- Floor of a wheeled helium compressor cabinet, 160 kg in all. Over a dip, two opposite castors carry about 80 kg each.
- Datum: middle of the upper face, 73 mm over the floor; x right, y rear.
- Corner posts: angle 25x25x5, root radius up to 4, outer corners at (±302, ±297).
- Castors, 70 high: centres (±235, ±245), M6 on a 48 square.
- Levelling screws M10: (±130, -245).
- Compressor: M8 on a 190 square round (135, 105).
- Vessels: M6 at (±52.3, ∓52.3) from (-210, 140), (-45, 140), (-223, -135).
- Electrical box: M6 at (180, -265), (235, -185), (180, -50), (235, -50).
- Pipe supports: M5 at (-100, 266.5), (-170, 231.5), (-120.5, -184); a 40x40 angle, corner (-26.7, 247).
- Earth studs M5: (85, -235), (45, -235), (65, -55).
- Cabinet's lower edge: 40 over the floor.
- 300 a year; no forming tools; the edge-finishing drum takes 300 mm.

Compressor, vessels and electrical box stand on this sheet, so I want all its holes cut in one set-up and no special tooling. I laser-cut it from 3 mm S235 and fold four skirts down on the brake.

The skirts give the stiffness. One upright leg has 3 × 27³ / 12 = 4,900 mm⁴, against 582 × 3³ / 12 = 1,300 mm⁴ for the whole flat. They are 33 mm deep, which closes the cabinet down to its lower edge, and they stop at the posts' legs.

The flat, 592 × 582 mm, lies inside the posts with 1 mm to spare. Its corners are chamfered by 4 mm to clear the angles' roots.

An M6 thread would find only three turns in 3 mm. The castor and vessel screws therefore get 22 holes of 8.7 mm for self-clinching nuts.

The blank is too large for the drum, so its edges are brushed at the bench. It is powder coated once the posts are welded on.

CAD program (CadQuery, mm):

```python
"""Base pan."""

import math
import cadquery as cq

WIDTH = 610
DEPTH = 600
SKIRT_Z = 40  # lower edge of the panels
SKIN, PLATE = 1.5, 3  # panels; base and deck. All bends have an inside radius of one thickness
BASE_Z, DECK_Z = 73, 480  # upper faces
SIDE_X = WIDTH / 2 - SKIN
POST = 25
POST_ROOT = 4
POST_X = SIDE_X - SKIN
POST_Y = DEPTH / 2 - 2 * SKIN
TRAY_X, TRAY_Y = POST_X - 2 * PLATE, POST_Y - 2 * PLATE  # half the flat of base and deck
PEEP_Y = (105, 200)
CASTOR_X, CASTOR_Y = 235, 245
JACK_X = 130
CLEAR = {3: 3.4, 4: 4.5, 5: 5.5, 6: 6.6, 8: 9, 10: 11}  # clearance holes, ISO 273 medium
CLINCH = {4: (5.4, 7.9, 2), 5: (6.4, 8.7, 2), 6: (8.7, 11, 4)}  # self-clinching nuts: hole, body, height
MIDDLE_X = -45
ROW_PITCH = 89
TOP_ROW = 430
SUPPLY_X, HIGH_GAUGE_X = (MIDDLE_X + k * ROW_PITCH for k in (-2, -1))
CAPSULE_X, CAPSULE_Y = 135, PEEP_Y[0]
MOUNT_SQUARE = 190
SUMP_Z = 138
EAR_R = 74
EAR_ANGLE = -45
SEPARATOR, SURGE, ADSORBER = (-210, 140), (MIDDLE_X, 140), (SUPPLY_X, -135)
ADSORBER_INLET_Z = 100
SUPPLY_RUN_Z = DECK_Z - PLATE - (SUMP_Z - BASE_Z)  # it hangs on a pillar like those under the oil pipes
STRAINER = (-50, 245)
STRAINER_D = 42
HEADER_Y = 280
RISER_X = -108
BOX_FEET = [(180, -265), (235, -185), (180, -50), (235, -50)]
STRAP_XS = (85, 45)
STRAP_Y = -235
PAN_STUD = (65, -55)
STRAINER_CLIP_Z = 235
CLIP_SIZES = {3: (11, 2, 250), 12: (13.5, 6, 289), STRAINER_D: (30, 12, 305)}  # by pipe: from its axis to the screw, straight rubber on the lower leg, rubber round the loop
CLIP_T = 0.8  # thickness of the band
CLIP_LINER = 1.5  # thickness of the rubber under the band
CASTOR_HX = 48  # bolt holes apart, along the plate's length
CASTOR_HY = 48  # bolt holes apart, along its width
JACK_M = 10
CORNERS = [(1, -1), (1, 1), (-1, 1), (-1, -1)]
RIGHT = (1, 0, 0)
LEFT = (-1, 0, 0)
FRONT = (0, -1, 0)
ABOVE = (0, 0, 1)
BELOW = (0, 0, -1)


def polar(r, angle, about=(0, 0)):
    return about[0] + r * math.cos(math.radians(angle)), about[1] + r * math.sin(math.radians(angle))


def clip_rise(d):
    """From the face that a clip is screwed to, to its pipe's axis."""
    return d / 2 + CLIP_LINER + CLIP_T


MOUNTS = [(CAPSULE_X + i * MOUNT_SQUARE / 2, CAPSULE_Y + j * MOUNT_SQUARE / 2) for i, j in CORNERS]
CASTORS = [(i * CASTOR_X, j * CASTOR_Y) for i, j in CORNERS]
JACKS = [(i * JACK_X, -CASTOR_Y) for i in (1, -1)]
CASTOR_BOLTS = [(x + i * CASTOR_HX / 2, y + j * CASTOR_HY / 2) for x, y in CASTORS for i, j in CORNERS]
VESSEL_BOLTS = [polar(way * EAR_R, EAR_ANGLE, vessel) for vessel in (SEPARATOR, SURGE, ADSORBER) for way in (1, -1)]
PIPE_Y = POST_Y - PLATE - clip_rise(12)  # the plane of the cooler's gas pipes
UNION_X = HIGH_GAUGE_X
CLIPS = {  # the pipe's diameter and a point of its axis, the normal of the seat, and the side that the screw lies on
    "hot oil": (12, (-100, HEADER_Y, SUMP_Z), ABOVE, FRONT),
    "cool oil": (12, (-170, STRAINER[1], SUMP_Z), ABOVE, FRONT),
    "union": (12, (UNION_X, -184, ADSORBER_INLET_Z), ABOVE, RIGHT),
    "transfer": (12, (UNION_X, -150, SUPPLY_RUN_Z), BELOW, RIGHT),
    "riser": (12, (RISER_X, PIPE_Y, DECK_Z + 13), FRONT, RIGHT),
    "high gauge": (3, (HIGH_GAUGE_X, 0, TOP_ROW), BELOW, LEFT),
    "low gauge": (3, (MIDDLE_X, -90, TOP_ROW), BELOW, LEFT),
    "strainer": (STRAINER_D, (*STRAINER, STRAINER_CLIP_Z), LEFT, FRONT),
}
CLIP_SCREWS = {name: (x + aside[0] * CLIP_SIZES[d][0], y + aside[1] * CLIP_SIZES[d][0]) for name, (d, (x, y, _), _, aside) in CLIPS.items()}
BASE_CLIPS = [name for name, (_, _, normal, _) in CLIPS.items() if normal == ABOVE]


def flange(start, out, up, length, height, t):
    """A 90 degree bend and its leg. start: middle of the flat's edge, on the inside face; height: measured outside."""
    s = math.sqrt(0.5)
    plane = cq.Plane(origin=start, xDir=out, normal=cq.Vector(*out).cross(cq.Vector(*up)))
    return (
        cq.Workplane(plane)
        .moveTo(0, 0)
        .threePointArc((t * s, t - t * s), (t, t))
        .lineTo(t, height - t)
        .lineTo(2 * t, height - t)
        .lineTo(2 * t, t)
        .threePointArc((2 * t * s, t - 2 * t * s), (0, -t))
        .close()
        .extrude(length / 2, both=True)
    )


pan = cq.Workplane("XY").rect(2 * TRAY_X, 2 * TRAY_Y).extrude(-PLATE).edges("|Z").chamfer(POST_ROOT)
for way in (-1, 1):
    pan = pan.union(flange((way * TRAY_X, 0, -PLATE), (way, 0, 0), BELOW, 2 * (POST_Y - POST), BASE_Z - SKIRT_Z, PLATE))
    pan = pan.union(flange((0, way * TRAY_Y, -PLATE), (0, way, 0), BELOW, 2 * (POST_X - POST), BASE_Z - SKIRT_Z, PLATE))

for d, places in (
    (CLINCH[6][0], CASTOR_BOLTS + VESSEL_BOLTS),
    (CLEAR[6], BOX_FEET),
    (CLEAR[8], MOUNTS),
    (CLEAR[JACK_M], JACKS),
    (CLEAR[5], [CLIP_SCREWS[name] for name in BASE_CLIPS]),
    (5, [*[(x, STRAP_Y) for x in STRAP_XS], PAN_STUD]),
):
    pan = pan.cut(cq.Workplane("XY").pushPoints(places).circle(d / 2).extrude(-PLATE))

result = pan
```
